Three nested compression springs balance a robot's arm by pulling on a rod. This piece passes their force to the rod's rear end. Datum: the rod's shoulder, z forward.
- Rod: 40 thick ahead of z 0; an M30 thread runs back from there to z -42. A lock nut 24 thick, 46 across flats, goes behind the seat.
- Springs, all ahead of the seat, outside x inside diameter: 240 x 196, 190 x 156, 150 x 122. They push rearward with up to 13.3, 7.8 and 4.4 kN, and need all the length they can get.
- The inner spring must be centred.
- Can: 248 bore. At the end of the stroke its floor lies at z -27, with a corner radius of 18. A hole 76 across in the middle of the floor lets the nut and the thread through.
- For assembly, two jacking screws push on the rear face at radius 52.
- 3,000 a year.

To give the springs length, I set their face 10 mm behind the rod's shoulder and let the hub stand forward through them. The hub is 118 across, so it centres the inner spring with 2 mm a side. The nut sits in a recess 6 deep and 68 wide, which leaves room for a socket.

The springs bend the disc round the nut. At the nut's edge it is 18 thick; counted as radial strips, with no help from the hoop, that gives about 240 MPa. Hence 42CrMo4, turned from a sawn disc and blackened. The rim is 11 thick and 238 across, 5 mm clear of the can.

At the end of the stroke a square rear edge would pass the can's rounded corner by less than 1 mm, so it has a 5 mm chamfer. The rear face is flat where the jacking screws push.

The part in CadQuery (millimetres):

```python
"""Spring seat."""

import cadquery as cq

ROD_R = 20
SPRING_PILOT, SEAT_DISH, SEAT_RIM = 59, 10, 11

EDGE = 0.5  # lead-in chamfer
SEAT_THICK = 15
SPRING_SEAT = [
    (15.1, -SEAT_THICK + EDGE), (15.1 + EDGE, -SEAT_THICK),
    (34, -SEAT_THICK),
    (34, -SEAT_RIM - SEAT_DISH + EDGE), (34 + EDGE, -SEAT_RIM - SEAT_DISH),
    (119 - 5, -SEAT_RIM - SEAT_DISH), (119, -SEAT_RIM - SEAT_DISH + 5),
    (119, -SEAT_DISH - EDGE), (119 - EDGE, -SEAT_DISH),
    (SPRING_PILOT, -SEAT_DISH),
    (SPRING_PILOT, 3 - 2), (SPRING_PILOT - 2, 3),
    (ROD_R + 1 + EDGE, 3), (ROD_R + 1, 3 - EDGE),
    (ROD_R + 1, 0),
    (15.1, 0),
]

result = (
    cq.Workplane("XZ")
    .polyline(SPRING_SEAT)
    .close()
    .revolve(360, (0, 0, 0), (0, 1, 0))
)
```
